- Job: carries the rotor of a robot's servomotor and drives the first gear of a joint.
- Datum: the motor's mounting face. The gear lies outside it, everything else inside.
- Driven gear: module 2.5, 20°, 87 teeth, 28 mm wide, from 19 to 47 mm outside the face; centre distance 130 mm.
- Front bearing 50 × 72 × 12, sealed, from 9 to 21 mm inside, with a 50 mm lip seal in front of it. Both are fitted from the gear end.
- Rotor: bore 56, 110 mm long, starting at 36 mm.
- Rear bearing 25 × 52 × 15, sealed, starting at 147 mm.
- Resolver: bore 22, 15 mm long, at 165 mm. Brake hub: bore 20, 6 mm key, from 182 to 207 mm.
- Load: 26 N m continuous, 70 N m peak, both ways, at up to 3,200 rpm. The gear runs in oil.
- 450 a year.

The 130 mm centre distance leaves 17 teeth for the pinion. Its root is 36.25 mm across, too small to bore for a stout shaft and key, so the teeth are hobbed on the shaft itself.

Peak tooth force is 70 / 0.02125 = 3.3 kN. The pinion stands 1 mm further out than its gear, so they meet over 27 mm. That puts roughly 880 MPa on the flanks, so the shaft is turned from 16MnCr5, case-hardened and ground on its seats. The hard 50 mm seat also serves as the seal's track.

The pinion's 47.5 mm tip passes through the 50 mm bearing and seal. Behind it a 34 mm neck, 19 mm long, lies below the tooth root and lets a hob of up to 60 mm across run out; a 70 mm one would cut into the edge of the 50 mm seat. Bending there is about 30 MPa.

A 62 mm collar separates front bearing and rotor and gives each a shoulder. Beside the front bearing's seal a shoulder may be only about 55 mm across; at the collar's full size its face, inside its chamfer, would be 60 mm and could rub on the seal. So the collar's first millimetre, from 21 to 22 mm inside, is turned down to 55 mm. From there the seats step down toward the rear: 56 with 0.04 mm of press for the rotor, then 25, 22 and 20. Each part slides freely over the seats behind its own. A 3.5 mm deep keyseat takes the brake's key.

CAD program (build123d, mm):

```python
"""Motor shaft."""

import math
from build123d import *

LEAD_IN = 1
PRESS = 0.04
FIT = 0.012
BACKLASH = {1.25: 0.1, 2: 0.12, 2.5: 0.15}  # taken off each gear's teeth, by module: a mesh has twice as much before it is hardened


def polar(radius, angle, about=(0, 0)):
    return (about[0] + radius * math.cos(math.radians(angle)), about[1] + radius * math.sin(math.radians(angle)))


def disc(diameter, at=(0, 0)):
    return Face(Wire.make_circle(diameter / 2, Plane((*at, 0))))


def belt(*wheels, inset=0.0):
    """The outline of a belt laid anticlockwise round circles (u, v, r); a negative r is a hollow corner."""
    wheels = [(Vector(u, v), r - inset) for u, v, r in wheels]
    runs = []
    for (a, ra), (b, rb) in zip(wheels, wheels[1:] + wheels[:1]):
        out = math.degrees(math.atan2((b - a).Y, (b - a).X) - math.acos((ra - rb) / (b - a).length))
        runs.append((a + Vector(polar(ra, out)), b + Vector(polar(rb, out)), out))
    edges = []
    for (centre, r), before, after in zip(wheels, runs[-1:] + runs, runs):
        sweep = (after[2] - before[2]) % 360 if r > 0 else -((before[2] - after[2]) % 360)
        edges += [Edge.make_three_point_arc(before[1], centre + Vector(polar(r, before[2] + sweep / 2)), after[0]), Edge.make_line(after[0], after[1])]
    return Face(Wire(edges))


def gear_outline(module, teeth):
    """20 degree involute teeth; a gap lies on +u."""
    angle, pitch = math.radians(20), module * teeth / 2
    foot, tip = math.hypot(pitch - module, module / math.tan(angle)), pitch + module

    def flank(radius, gap, side):
        roll = math.acos(min(pitch * math.cos(angle) / radius, 1))
        half_gap = (math.pi * module / 4 + BACKLASH[module] / 2) / pitch + math.tan(roll) - roll - math.tan(angle) + angle
        return polar(radius, 360 * gap / teeth + side * math.degrees(half_gap))

    def rounding(share, out, gap, side):
        """A point between the root's flat and the flank's foot, as the hob's rounded tip leaves it."""
        radius, width = root + share * (foot - root), 0.27 * module + out * (flank(foot, 0, 1)[1] - 0.27 * module)
        return polar(radius, 360 * gap / teeth + side * math.degrees(width / radius))

    edges, root, waist = [], pitch - 1.25 * module, 0.55 * foot + 0.45 * tip
    for k in range(teeth):
        edges += [Edge.make_three_point_arc(flank(foot, k, -1), rounding(0.3, 0.66, k, -1), rounding(0, 0, k, -1)),
                  Edge.make_line(rounding(0, 0, k, -1), rounding(0, 0, k, 1)),
                  Edge.make_three_point_arc(rounding(0, 0, k, 1), rounding(0.3, 0.66, k, 1), flank(foot, k, 1)),
                  Edge.make_three_point_arc(*[flank(r, k, 1) for r in (foot, waist, tip)]),
                  Edge.make_line(flank(tip, k, 1), flank(tip, k + 1, -1)),
                  Edge.make_three_point_arc(*[flank(r, k + 1, -1) for r in (tip, waist, foot)])]
    return Face(Wire(edges))


UNIT = {"X": Vector(1, 0, 0), "Y": Vector(0, 1, 0), "Z": Vector(0, 0, 1)}
HERE = Location()


def level_plane(axis, level):
    return {"X": Plane.YZ.offset(level), "Y": Plane.XZ.offset(-level), "Z": Plane.XY.offset(level)}[axis]


def prism(outline, axis, start, end, draft=0.0, edge=0.0):
    """An outline drawn out from one level to another, narrowing by the draft, with the far edge rounded."""
    face, reach = level_plane(axis, start) * outline, UNIT[axis] * (end - start)
    face = face if face.normal_at().dot(reach) > 0 else -face
    solid = Solid.extrude_taper(face, reach, draft) if draft else Solid.extrude(face, reach)
    return solid.fillet(edge, solid.faces().sort_by(Axis((0, 0, 0), reach))[-1].edges()) if edge else solid


def remove(*solids):
    add(list(solids), mode=Mode.SUBTRACT)


FEATURES = []  # each feature below enters its kind and sizes here; the solid doesn't depend on it


def feature(kind, **sizes):
    FEATURES.append({"kind": kind, "frame": HERE, **sizes})


def stepped(start, steps, outward, lead, cones=()):
    """The line (radius, z) along steps (diameter, up to z), with a chamfer on each corner that stands out; those numbered in `cones` taper up from the step before."""
    line, sizes = [], [None, *[d for d, _ in steps], None]
    for k, (d, end) in enumerate(steps):
        drops = [lead if other is None else min(lead, outward * (d - other) / 4) for other in (sizes[k], sizes[k + 2])]
        first, last = [min(c, (end - start) / 3) if c > 0.2 and d else 0 for c in drops]
        line += [] if k in cones else [(d / 2 - outward * first, start), (d / 2, start + first)] if first else [(d / 2, start)]
        line += [(d / 2, end - last), (d / 2 - outward * last, end)] if last else [(d / 2, end)]
        start = end
    return line


def turned(start, outside, inside=None, lead=LEAD_IN, cones=()):
    """A turned blank along z: steps (diameter, up to z) outside and inside."""
    inside = inside or [(0, outside[-1][1])]
    feature("turned", start=start, outside=outside, inside=inside, lead=lead, cones=cones)
    line = stepped(start, outside, 1, lead, cones) + stepped(start, inside, -1, lead)[::-1]
    revolve(Plane.XZ * Face(Wire.make_polygon(line)), Axis.Z)


def toothed(module, teeth, start, end):
    feature("teeth", module=module, teeth=teeth, start=start, end=end)
    remove(prism(disc(module * (teeth + 4)).cut(gear_outline(module, teeth)).face(), "Z", start, end))


def keyseat(width, diameter, depth, start, end):
    pocketed("+X", diameter / 2 + 1, diameter / 2 - depth, belt((0, start + width / 2, width / 2), (0, end - width / 2, width / 2)))


def pocketed(way, top, bottom, outline):
    feature("pocket", way=way, top=top, bottom=bottom, outline=outline)
    remove(prism(outline, way[1], top, bottom))


MODULE = 2.5
PINION = 17
GEAR_W = 28
PINION_GAP = 19  # from a main motor's face to its gear train
SHIELD_END = 181
STATOR_Z = 36
STACK = 110
REAR_SEAT = 162
RESOLVER_Z = REAR_SEAT + 3
module = MODULE
teeth = PINION
start = -PINION_GAP - GEAR_W - 1
end = -PINION_GAP - 1
neck = [(34, -1)]

with BuildPart() as part:
    # the collar starts with a step of 55, which keeps it off the front bearing's seal
    turned(start, [(module * (teeth + 2), end), *neck, (50 + FIT, 21), (55, 22), (62, STATOR_Z), (56 + PRESS, STATOR_Z + STACK - 1), (32, REAR_SEAT - 15), (25 + FIT, RESOLVER_Z), (22 + FIT, SHIELD_END), (20, SHIELD_END + 33)], cones=range(2, len(neck) + 1))
    toothed(module, teeth, start, end)
    keyseat(6, 20, 3.5, SHIELD_END + 7, SHIELD_END + 27)

result = part.part
```
